- One of four legs on which a quadcopter stands and lands.
- Datum: the arm's axis, 23.5 mm inboard of the motor; x outboard, z up.
- Arm: a six-sided tube, 24 mm across its side ridges, flat below at z −10.4. From x 6.3 outward it widens into the motor's cup.
- Ground: z −67.
- Landing load: 45 N upward, with some sideways drag in grass.
- In a crash the leg should come away before the arm breaks, and go back on in the field.
- The arm must not be drilled.
- Make 120 a year.

Coming away in a crash rules out screws and a leg in one piece with the arm. Two cable ties hold it instead, 3.6 mm wide and rated 180 N. They are the part meant to fail, which a trial must confirm.

A saddle about 15 mm long cups the lower half of the tube up to its ridges, so the leg can't turn about the arm. It butts against the widening toward the cup, so it can't slide outward. The ties pass through two tunnels in the saddle, 7.4 mm apart.

Below, the leg tapers from 13.5 × 20 mm to 9 × 8 mm at the foot and leans inboard by 7°. A sideways drag of 20 N bends it by only about 2 MPa under the saddle.

It is PETG, printed lying on its flat outboard face, so the layers run down the leg and drag doesn't peel them apart. The saddle's two sides, where they flank the arm, start 1.6 to 2.8 mm above the printer's bed and need support under them.

The model, in build123d:

```python
"""Leg. One rigid print with its saddle; in a crash its ties break and spare the arm. Its origin is on the arm's axis, between the ties, and its flat outboard face stands upright."""

import math
from build123d import *

SIDES = (1, -1)  # right, left


def paired(points):
    """Each place on the right, and its twin on the left."""
    return [(side * p[0], *p[1:]) for p in points for side in SIDES]


def symmetric(half):
    """A closed outline from its right half."""
    return [*half, *[(-a, b) for a, b in half[::-1]]]


LEG_TIE_W = 3.6
LEG_TIE_T = 1.2
ARM_Z = 67
ARM_CORNERS = 24
ARM_HALF = ARM_CORNERS / 2 * math.cos(math.radians(30))
FAIRING_FROM = 17.2
LEG_AT, LEG_FACE, LEG_RAKE = 23.5, 16.2, 7  # inboard of the motor: the ties' middle and the leg's outboard face; the foot leans inboard
SADDLE_L, SADDLE_W = 17, 22
SADDLE_Z, SADDLE_TIP, TUNNEL_Z, TUNNEL_Y = -15.5, (13.8, -0.5), -12.5, 11.4  # from the arm's axis
LEG_TIE_PITCH = 7.4
LEG_ROWS = [(SADDLE_Z, 13.5, 20), (-30, 13, 20), (-44, 13, 18), (-57, 12, 13.5), (-ARM_Z, 9, 8)]  # height, thickness along the arm, width across it


def hexagon(grow=0):
    """Corner radius of the arm's section, with each face moved out by grow."""
    return ARM_CORNERS / 2 + grow / math.cos(math.radians(30))


face = lambda z: LEG_AT - LEG_FACE + (z - SADDLE_Z) * math.tan(math.radians(LEG_RAKE))
with BuildPart(mode=Mode.PRIVATE) as raked:
    with BuildSketch(Plane.YZ):  # saddle
        half = [(SADDLE_W / 2, SADDLE_Z), (TUNNEL_Y, TUNNEL_Z), SADDLE_TIP]
        Polygon(*symmetric(half), align=None)
        RegularPolygon(hexagon(), 6, mode=Mode.SUBTRACT)
    extrude(amount=SADDLE_L / 2, both=True)
    with BuildSketch(Plane.XZ):  # it butts where the arm widens into its cup
        Polygon((face(SADDLE_Z), SADDLE_Z), (SADDLE_L, SADDLE_Z), (SADDLE_L, 0), (LEG_AT - FAIRING_FROM, 0), (LEG_AT - FAIRING_FROM, -ARM_HALF), (face(-ARM_HALF), -ARM_HALF), align=None)
    extrude(amount=ARM_CORNERS, both=True, mode=Mode.SUBTRACT)
    for z, thick, wide in LEG_ROWS:
        with BuildSketch(Plane.XY.offset(z)):
            with Locations((face(z) - thick / 2, 0)):
                RectangleRounded(thick, wide, 2.5)
    loft()
    with BuildSketch(Plane.XZ):  # tunnels for the ties, gabled on the side that is printed last
        half, high = LEG_TIE_W / 2 + 0.4, LEG_TIE_T + 0.6
        with Locations(*paired([(LEG_TIE_PITCH / 2, TUNNEL_Z)])):
            Polygon((half, 0), (-half, 0), (-half - high / 2, -high / 2), (-half, -high), (half, -high), align=None)
    extrude(amount=ARM_CORNERS, both=True, mode=Mode.SUBTRACT)
with BuildPart() as leg:
    add(raked.part, rotation=(0, -LEG_RAKE, 0))

result = leg.part
```
